- Splits one high-pressure feed into two lines, at the end of a valve in a chromatograph; up to 41 MPa, solvents and buffers.
- Seats on a flat steel face (datum). From it stands a nose 3.95 mm across and 2 mm long, with the 1.5 mm feed bore inside.
- The joint is sealed by a 4 x 1 O-ring round the nose.
- Two M3 threads in the face, 13 mm apart across the axis.
- Both lines leave straight away from the face, 1/16 inch in 10-32 coned ports 11 mm deep. Their screws have 6.35 mm hexagons that a spanner must reach.
- 600 a year.

Pressure acts out to the O-ring's gland, 6.4 mm across: 41 x 32 mm² = 1,320 N, or 660 N a screw and 131 MPa in an M3. Two screws are enough.

The cap is a turned 316 cylinder, 21 mm across and 19 mm long. The ports lie 11 mm apart on the line square to the screws, which leaves 3.7 mm between the hexagons' corners. The screw heads lie in counterbores 5 mm deep, out of the spanner's way.

The gland is 0.8 mm deep, squeezes the 1 mm cord by a fifth and is shut once the cap seats metal to metal. The socket has 0.1 mm of play on the nose and is 2.4 mm deep, so the nose cannot bottom.

The two ports have to meet over one small nose, so their 1 mm passages slant. A drill would wander on a flat floor; a 90 degree cone in the socket gives each passage a slope to start on.

The part in FreeCAD (millimetres):

```python
"""Inject cap. Its screws are sunk, so that a spanner reaches both fittings. It seats on the body, squeezes the O-ring by a fifth and shuts it in; the passages from its ports meet over the nose."""

import math
import FreeCAD as App
import Part
from FreeCAD import Vector

CLEAR = {2.5: 2.9, 3: 3.4, 4: 4.5}
EDGE = 0.3  # broken edges and lead-ins
PORT_D = 4.83
PORT_CORE = 4.05
PORT_THREAD, PORT_CONE, PORT_ANGLE, PORT_PILOT, PORT_DEEP = 4.7, 6, 40, 1.65, 11  # the tube stops 2.2 beyond the ferrule
PASSAGE = 0.5
FEED_PASSAGE = 1
SLIP = 0.05
CAP_D, CAP_LONG, CAP_PORTS = 21, 19, 11
CAP_SCREW_SPAN = 13
CAP_CBORE_DEEP = 5
NOSE_D = 4
NOSE_SOCKET = 2.4
CAP_GLAND = (6.4, 0.8)
CAP_SPOT, CAP_MOUTHS = 3.8, 3  # the two slanted passages start square on a 90 degree cone in the socket's floor
CAP_BORE = NOSE_D + SLIP  # the socket lets a 4 mm spot drill pass
INJECT_CBORE = 6


def section(outline):
    """Half section of a round piece about z."""
    ends = [(0, outline[0][1]), *outline, (0, outline[-1][1])]
    points = [Vector(d / 2, 0, z) for k, (d, z) in enumerate(ends) if k == 0 or (d, z) != ends[k - 1]]
    return Part.Face(Part.makePolygon(points + [points[0]]))


def hole(*outline):
    """The room of a hole that goes down from z = 0, from its (diameter, depth) points."""
    half = section([(d, -depth) for d, depth in outline])
    return half.revolve(Vector(0, 0, 0), Vector(0, 0, 1), 360)


def point(d):
    return d / 2 / math.tan(math.radians(59))


def drilled(d, depth):
    return hole((d, 0), (d, depth), (0, depth + point(d)))


def cone_deep(d):
    """How far under a port's mouth its cone is d across."""
    return PORT_CONE + (PORT_CORE - d) / 2 / math.tan(math.radians(PORT_ANGLE / 2))


def port(reach):
    return hole((PORT_D, 0), (PORT_D, PORT_THREAD), (PORT_CORE, PORT_THREAD), (PORT_CORE, PORT_CONE), (PORT_PILOT, cone_deep(PORT_PILOT)), (PORT_PILOT, PORT_DEEP), (PASSAGE, PORT_DEEP), (PASSAGE, reach), (0, reach + point(PASSAGE)))


def facing(at, normal):
    return App.Placement(at, App.Rotation(Vector(0, 0, 1), normal))


DOWN = Vector(0, 0, -1)
CAP_SCREWS = [(s * CAP_SCREW_SPAN / 2, 0) for s in (-1, 1)]
CAP_PORTS_AT = [(0, s * CAP_PORTS / 2) for s in (-1, 1)]
CAP = [(CAP_D - 2 * EDGE, 0), (CAP_D, EDGE), (CAP_D, CAP_LONG - EDGE), (CAP_D - 2 * EDGE, CAP_LONG)]
CAP_REACH = PORT_DEEP + 2
CAP_SOCKET = [(CAP_GLAND[0], 0), CAP_GLAND, (NOSE_D + EDGE, CAP_GLAND[1]), (CAP_BORE, CAP_GLAND[1] + EDGE), (CAP_BORE, NOSE_SOCKET)]
CAP_APEX = NOSE_SOCKET + CAP_SPOT / 2
CAP_MOUTH_Z = CAP_APEX - CAP_MOUTHS / 2
CAP_PASSAGES = [(Vector(0, s * CAP_MOUTHS / 2, CAP_MOUTH_Z), Vector(0, s * (CAP_PORTS - CAP_MOUTHS) / 2, CAP_LONG - CAP_REACH - CAP_MOUTH_Z)) for s in (-1, 1)]  # mouth, run

cap = section(CAP).revolve(Vector(0, 0, 0), Vector(0, 0, 1), 360)

for x, y in CAP_PORTS_AT:
    cap = cap.cut(port(CAP_REACH).translated(Vector(x, y, CAP_LONG)))

socket = hole(*CAP_SOCKET, (CAP_SPOT, NOSE_SOCKET), (0, CAP_APEX))
cap = cap.cut(socket.transformed(facing(Vector(0, 0, 0), DOWN).toMatrix()))

for start, slant in CAP_PASSAGES:
    along = Vector(slant).normalize()
    passage = drilled(FEED_PASSAGE, slant.Length + FEED_PASSAGE)
    cap = cap.cut(passage.transformed(facing(start - along * FEED_PASSAGE, along * -1).toMatrix()))

for x, y in CAP_SCREWS:
    cap = cap.cut(Part.makeCylinder(INJECT_CBORE / 2, CAP_CBORE_DEEP, Vector(x, y, CAP_LONG - CAP_CBORE_DEEP)))
    cap = cap.cut(Part.makeCylinder(CLEAR[3] / 2, CAP_LONG, Vector(x, y, 0)))

result = cap.removeSplitter()
Part.show(result)
```
